A plain plastic rod, 4.0 mm in diameter and 76.2 mm long, works the bucket of a construction-kit excavator. It has no holes or threads. Design the end fitting that joins it to a pin; there is one at each end, so 100,000 a year.

Take the pin's axis as datum. The pin is a 3.97 mm bolt. Along it, the fitting has 1.1 mm between a spacer's face and the underside of a 6.35 mm bolt head, and must turn freely there. The rod's end lies 7.65 mm from the pin's axis and points away from it.

A builder should be able to push the rod in by hand and pull it out again. When the bucket catches, the rod pushes or pulls with up to 21 N.

With no hole in the rod, the fitting has to grip it. One stamping of 0.8 mm DC01 steel does both jobs: a flat eye, which leaves 0.3 mm of play along the bolt, and two bent jaws.

The jaws run from 7.5 to 19 mm from the pin. Their last 0.3 mm is chamfered, so they hold 11.05 mm of rod. They are bent to 100°, 10° past upright, and each would bite 0.15 mm into the rod if it did not give. A window 3 mm wide across each bend leaves the jaw on two short roots, so that it springs more easily, but not by 0.15 mm. From the rod's line of contact to the middle of the web there is 4.9 mm of sheet, which gives 2 × 280 × 4.9² / (3 × 210,000 × 0.8) = 0.03 mm before even the hardest DC01 yields. Left as bent, the jaws would be spread for good by the first rod, by about 0.12 mm a side, so the works opens them over a 3.9 mm steel pin. After a 4.0 mm pin they would close by only their spring-back, about 0.03 mm a side, and a rod 0.06 mm thin would lie loose. After the 3.9 mm pin they spring back to 3.84 mm apart, at 97.5°, and the model below shows them so. The rod itself opens them the last 0.05 mm a side for good, and their full spring-back grips it. They then suit that rod: one 0.06 mm thinner, put in later, would lie loose. Against square-ended jaws the rod could still hardly be started by hand, as its plain end would overlap each by 0.08 mm. The jaws' inner edges at the open end therefore have a 0.3 mm chamfer, coined in the blank, which clears the rod's end by 0.22 mm a side. Behind the rod 1.6 mm of web remains between the windows.

The neck between eye and jaws is the weakest place, 3.0 mm wide. The rod's axis is 2.4 mm off the sheet's middle: 21 × 2.4 = 50 N mm on 0.32 mm³, about 157 MPa in bending. DC01 may yield from 140 MPa, so the neck's faces may give slightly, but it folds only at 1.5 × 0.32 × 140 = 67 N mm. Whether the grip holds 21 N needs a pull test, on jaws that have been opened over the pin. The same test must show whether a hand can push the rod in and pull it out.

CAD program (OpenSCAD, mm):

```openscad
// Rod connector. An eye and two jaws; a window across each bend lets its jaw spring.

$fn = 96;

P = 12.7;  // hole pitch and width of a strip
T = 0.8;  // sheet
HOLE = 4.2;
BEND_R = 0.6;  // inside
ROD_D = 4.0;
JAW_FROM = 7.5;
JAW_L = 11.5;
JAW_H = 3.2;
JAW_ANGLE = 100;  // angle and grip as bent
JAW_GRIP = 0.15;
JAW_SET = 97.5;  // the jaws' angle once opened over a 3.9 mm pin
JAW_LEAD = 0.3;  // the chamfer that lets the rod in
WINDOW_W = 3.0;
WINDOW_WEB = 1.6;  // the web behind the rod

JAW_START = (ROD_D / 2 - JAW_GRIP - BEND_R - (ROD_D / 2 - BEND_R) * cos(JAW_ANGLE)) / sin(JAW_ANGLE);

middle = JAW_FROM + JAW_L / 2;
bend_steps = 26;
eps = 0.01;

// One side of the bend, about the hinge; its ends run eps into the strip and the jaw.
function bend_arc(r) = concat(
    [[-eps, -r]],
    [for (i = [0 : bend_steps]) let (a = JAW_SET * i / bend_steps) [r * sin(a), -r * cos(a)]],
    [[r * sin(JAW_SET) + eps * cos(JAW_SET), -r * cos(JAW_SET) + eps * sin(JAW_SET)]]
);

module bend(length) {
    inner = bend_arc(BEND_R);
    rotate([90, 0, 90])
        linear_extrude(length)
            polygon(concat(
                bend_arc(BEND_R + T),
                [for (i = [len(inner) - 1 : -1 : 0]) inner[i]]
            ));
}

module jaw_flat() {
    difference() {
        hull() {
            translate([JAW_FROM, 0])
                square([JAW_L, JAW_H - T / 2]);
            for (x = [JAW_FROM + T / 2, JAW_FROM + JAW_L - T / 2])
                translate([x, JAW_H - T / 2])
                    circle(T / 2);
        }
        translate([middle, 0])
            circle(WINDOW_W / 2);
    }
}

module jaw() {
    translate([0, JAW_START, T + BEND_R])
        difference() {
            union() {
                for (x = [JAW_FROM, middle + WINDOW_W / 2])
                    translate([x, 0, 0])
                        bend((JAW_L - WINDOW_W) / 2);
                rotate([JAW_SET, 0, 0])
                    translate([0, 0, -T - BEND_R])
                        linear_extrude(T)
                            jaw_flat();
            }
            // The chamfer runs up the jaw's inner edge at the open end, from just clear of the bend.
            rotate([JAW_SET - 90, 0, 0])
                translate([JAW_FROM + JAW_L, BEND_R, T / 2])
                    cylinder(r = JAW_LEAD, h = JAW_H, $fn = 4);
        }
}

module strip() {
    linear_extrude(T)
        difference() {
            union() {
                circle(P / 2);
                translate([0, -JAW_START])
                    square([JAW_FROM + JAW_L, 2 * JAW_START]);
            }
            circle(HOLE / 2);
            for (side = [-1, 1])
                translate([middle, side * (P + WINDOW_WEB) / 2])
                    offset(r = T / 2)
                        square([WINDOW_W - T, P - T], center = true);
        }
}

union() {
    strip();
    jaw();
    mirror([0, 1, 0])
        jaw();
}
```
